- Drives a vacuum valve's stem both ways on house air of 4.8 to 6.9 bar.
- Lengths count from the cylinder's floor, with the valve shut. Opening is a 24 mm stroke away from the floor.
- Cylinder: 40 mm bore, anodised aluminium. A 2 mm air port in its wall ends 2.5 mm from the floor and must stay open.
- Rod: 11.96 mm, its end at 9 mm, with an M5 thread 11 mm deep. A bushing elsewhere guides it, so the piston needn't guide anything.
- Lid: a boss of 20 mm diameter at 45 mm is the open stop, and the piston must land on it.
- Force: up to 867 N.
- Air may not leak from one side to the other.
- The piston must come off the rod from the lid's end, for service after 80,000 cycles.
- One per valve, 600 a year.

The stroke fixes the back face: 45 − 24 = 21 mm from the floor. At 16 mm long, the piston's front then stands 5 mm from the floor, clear of the air port.

It is turned from 6061-T6. The outside is 39.5 mm, 0.25 mm clear of the bore all round, so only rubber touches the anodised wall. The groove is 35.8 mm in diameter and 3.2 mm wide. A 2.5 mm O-ring has 2.1 mm of height there, a squeeze of 16%.

A socket 12 mm wide and 4 mm deep centres the piston on the rod, and one M5 screw from the lid's side holds it. Air could creep along that screw, so a recess of 10 mm diameter and 1.15 mm depth under the socket takes a 1.5 mm O-ring against the rod's end.

The screw's head sits in a counterbore 5.5 mm deep, half a millimetre below the surface. The lid's boss therefore lands on the piston, not on the screw.

The model, in FreeCAD:

```python
"""Piston. z counts from its front face toward the lid; with the valve shut, that face stands 5 mm from the cylinder's floor."""

import FreeCAD as App
import Part
from FreeCAD import Vector

EDGE = 0.4
PISTON_T = 16
PISTON_D = 39.5
PISTON_GROOVE_D = 35.8
PISTON_GROOVE_W = 3.2
PISTON_SOCKET, SCREW_SEAL_D, SCREW_SEAL_DEPTH, PISTON_CBORE = 4, 10, 1.15, (10, 5.5)
CLEAR = {2: 2.4, 3: 3.4, 4: 4.5, 5: 5.5}  # thread: clearance hole
STEM_D = 12


def turned(*corners):
    """A solid of revolution about z, from (diameter, z) corners."""
    points = [Vector(d / 2, 0, z) for d, z in corners]
    profile = Part.Face(Part.makePolygon(points + points[:1]))
    return profile.revolve(Vector(0, 0, 0), Vector(0, 0, 1), 360)


groove = (PISTON_T - PISTON_GROOVE_W) / 2, (PISTON_T + PISTON_GROOVE_W) / 2
piston = turned((0, PISTON_SOCKET + SCREW_SEAL_DEPTH), (SCREW_SEAL_D, PISTON_SOCKET + SCREW_SEAL_DEPTH), (SCREW_SEAL_D, PISTON_SOCKET),
                (STEM_D, PISTON_SOCKET), (STEM_D, 0), (PISTON_D - 2 * EDGE, 0), (PISTON_D, EDGE), (PISTON_D, groove[0]),
                (PISTON_GROOVE_D, groove[0]), (PISTON_GROOVE_D, groove[1]), (PISTON_D, groove[1]), (PISTON_D, PISTON_T - EDGE),
                (PISTON_D - 2 * EDGE, PISTON_T), (0, PISTON_T))
hole = Part.makeCylinder(CLEAR[5] / 2, PISTON_T)
cbore = Part.makeCylinder(PISTON_CBORE[0] / 2, PISTON_CBORE[1], Vector(0, 0, PISTON_T - PISTON_CBORE[1]))

result = piston.cut(hole).cut(cbore)
Part.show(result)
```
